Holds a slotted light barrier round the edge of a toothed or spoked disc on a rover's wheel shaft. Datum: the shaft's axis, x towards the fixings, z = 0 on the gearbox bosses that the board lies on.

- Fixings on the gearbox: a 1.8 mm peg at x = 13, 0.9 mm high, and a 2.2 mm tapping screw at x = 17.8.
- The disc is 20 mm across and turns at z = 4.5 to 6.1. Its hub, 6 mm across, passes down beside the board.
- Light barrier: 4 mm slot centred 4 mm above its seat; body from x = 6.8 to 12.4, 4.2 mm wide; four pins, each 0.45 mm square, at the corners of a 2.54 mm square centred at x = 9.5.
- Three leads of AWG 28, 0.8 mm over the insulation and about 0.4 mm bare, are soldered on: ground, 5 V and signal.
- 4,000 a year.

The board's thickness sets the barrier's height, so that comes first. FR4 of 1 mm puts the slot at z = 3 to 7, round a disc at 4.5 to 6.1, with 0.9 mm free on the closer side.

The outline runs from x = 4.2 to 21 and is 12.6 mm wide, with 1 mm corners. Its inner edge clears the turning hub by 1.2 mm, and its outer end leaves 2 mm of board beyond the screw hole. The width gives room beside the barrier for its resistors and the leads.

A 2 mm hole drops over the peg and a 2.4 mm hole takes the screw. Together they stop the board turning, so one screw is enough.

All seven solder holes are 0.8 mm. The three for the leads step along as well as sideways, 2 mm and 1 mm each time, to keep the joints apart on so small a board. It is etched and drilled like any circuit board.

CAD program (FreeCAD, mm):

```python
"""Encoder board."""

import FreeCAD as App
import Part
from FreeCAD import Vector

SENSOR_T = 1
SENSOR_X = (4.2, 21)
SENSOR_W = 12.6
SENSOR_PEG_X = 13
SENSOR_PEG_HOLE = 2
SENSOR_SCREW_X = 17.8
SENSOR_SCREW_HOLE = 2.4
SENSOR_LEAD = [(12.5 + 2 * k, 4 + k) for k in (-1, 0, 1)]  # ground, 5 V, signal
FORK_PINS_X = 9.5
PITCH = 2.54
RADIO_HOLE = 0.8


def row(middle, count, pitch=PITCH):
    return [middle + (k - (count - 1) / 2) * pitch for k in range(count)]


FORK_PINS = [(x, y) for y in row(0, 2)[::-1] for x in row(FORK_PINS_X, 2)]  # anode, cathode, collector, emitter


def hole(x, y, diameter):
    return Part.makeCylinder(diameter / 2, SENSOR_T + 2, Vector(x, y, -1))


board = Part.makeBox(SENSOR_X[1] - SENSOR_X[0], SENSOR_W, SENSOR_T, Vector(SENSOR_X[0], -SENSOR_W / 2, 0))
corners = [e for e in board.Edges if e.BoundBox.ZLength > SENSOR_T / 2]
board = board.makeFillet(1, corners)

holes = [
    hole(SENSOR_PEG_X, 0, SENSOR_PEG_HOLE),
    hole(SENSOR_SCREW_X, 0, SENSOR_SCREW_HOLE),
]
holes += [hole(x, y, RADIO_HOLE) for x, y in SENSOR_LEAD + FORK_PINS]
board = board.cut(holes)

result = board
Part.show(result)
```
